Four infrared channels of a microrobot look out sideways, but their dies lie flat on a board 3 mm square; this part covers them, turns their 880 nm light by 90° and keeps daylight out. Measured from the board's face and centre, each side has an emitter 0.25 mm and a photodiode 0.4 mm square, 0.2 mm high, 0.98 mm out and 0.3 mm either side of the axis, with bond wires of 25 µm looping up to 0.36 mm, and four resistors 0.23 mm high stand nearer the middle. The bare back of a chip 2.9 mm square lies parallel to the board at 0.99 mm and is glued to this part, which must hold a lasting moment of 0.21 N mm there; 50 are needed a year, and the board's edges are diced after this part is on.

The bond wires decide the process: a thick melt would sweep them away. I cast a rigid optical epoxy over the board as a thin liquid, under vacuum in a polished mould, dyed to stop daylight and pass infrared. The program enters PA6 for it, which is about as stiff.

A pit in the top has four slopes at 45°, chromed as mirrors. With a mouth of 2.35 mm and a depth of 0.5 mm, each slope lies from 0.675 to 1.175 mm out, right over the dies. The pit's floor stands 0.45 mm above the board, which leaves 0.22 mm over the resistors.

The body is 0.95 mm high, so 0.04 mm remains for glue. The flat rim round the pit is 0.21 mm wide and stays bare. Its section modulus is 1.7 mm³, and 0.21 N mm loads a full ring of glue with 0.12 MPa.

A foot 0.25 mm high takes the dicing cut. The windows above it stand back 0.1 mm, so the saw never touches their polish, and have 1° of draft to leave the mould.

The part in FreeCAD (millimetres):

```python
"""Optical body."""

import math

import FreeCAD as App
import Part
from FreeCAD import Vector

IR, IR_H = 3.0, 1.2
BOARD_T = 0.25  # four layers, for the sake of the fine tracks
OPTIC_H = IR_H - BOARD_T
LEDGE, FOOT_H = 0.1, 0.25  # the module is diced through the board and the body's low foot; the windows stand back from that cut
WINDOW_DRAFT = 1
WINDOWS = IR - 2 * LEDGE
PIT_MOUTH, PIT_DEPTH, MIRROR_ANGLE = 2.35, 0.5, 45  # the flat rim round the pit is glued on the chip
SIDES = {"front": 0, "right": 90, "rear": 180, "left": 270}  # each channel is the front one, turned
DIODE, EMITTER, DIE_H = 0.4, 0.25, 0.2
DIE_X, DIE_Y = 0.98, 0.3  # side by side under the middle of their mirror
DIODE_AT, EMITTER_AT = (DIE_X, DIE_Y), (DIE_X, -DIE_Y)
RESISTOR_L, RESISTOR_W, RESISTOR_H, RESISTOR_AT = 0.6, 0.3, 0.23, (0.37, -0.29)  # EIA 0201


def centred_box(length, width, height):
    return Part.makeBox(length, width, height, Vector(-length / 2, -width / 2, 0))


def square(size, z):
    h = size / 2
    return Part.makePolygon([Vector(-h, -h, z), Vector(h, -h, z), Vector(h, h, z),
                             Vector(-h, h, z), Vector(-h, -h, z)])


def make_photodiode():
    return centred_box(DIODE, DIODE, DIE_H)


def make_emitter():
    return centred_box(EMITTER, EMITTER, DIE_H)


def make_resistor():
    return centred_box(RESISTOR_L, RESISTOR_W, RESISTOR_H)


def round_board(x, y):
    place = App.Placement(Vector(x, y, 0), App.Rotation())
    return [App.Placement(Vector(0, 0, 0), App.Rotation(Vector(0, 0, 1), angle)) * place
            for angle in SIDES.values()]


DIODE_PLACES = round_board(*DIODE_AT)
EMITTER_PLACES = round_board(*EMITTER_AT)
RESISTOR_PLACES = round_board(*RESISTOR_AT)


def embedded():
    """What the optical body is cast round, each in its place."""
    # The thin resin flows round the 25 um bond wires as well; their channels aren't drawn
    kinds = [(make_photodiode(), DIODE_PLACES), (make_emitter(), EMITTER_PLACES),
             (make_resistor(), RESISTOR_PLACES)]
    return [piece.transformed(place.toMatrix()) for piece, places in kinds for place in places]


def optical_outside():
    foot = centred_box(IR, IR, FOOT_H)
    # the four windows
    windows_top = WINDOWS - 2 * (OPTIC_H - FOOT_H) * math.tan(math.radians(WINDOW_DRAFT))
    windows = Part.makeLoft([square(WINDOWS, FOOT_H), square(windows_top, OPTIC_H)], True, True)
    # the mirror pit
    pit_floor = PIT_MOUTH - 2 * PIT_DEPTH * math.tan(math.radians(MIRROR_ANGLE))
    pit = Part.makeLoft([square(pit_floor, OPTIC_H - PIT_DEPTH), square(PIT_MOUTH, OPTIC_H)], True, True)
    return foot.fuse(windows).removeSplitter().cut(pit)


# The four slopes of the pit carry a sputtered film of chromium, the mirrors; the rim is masked and stays bare
body = optical_outside()
for piece in embedded():
    body = body.cut(piece)

result = body
Part.show(result)
```
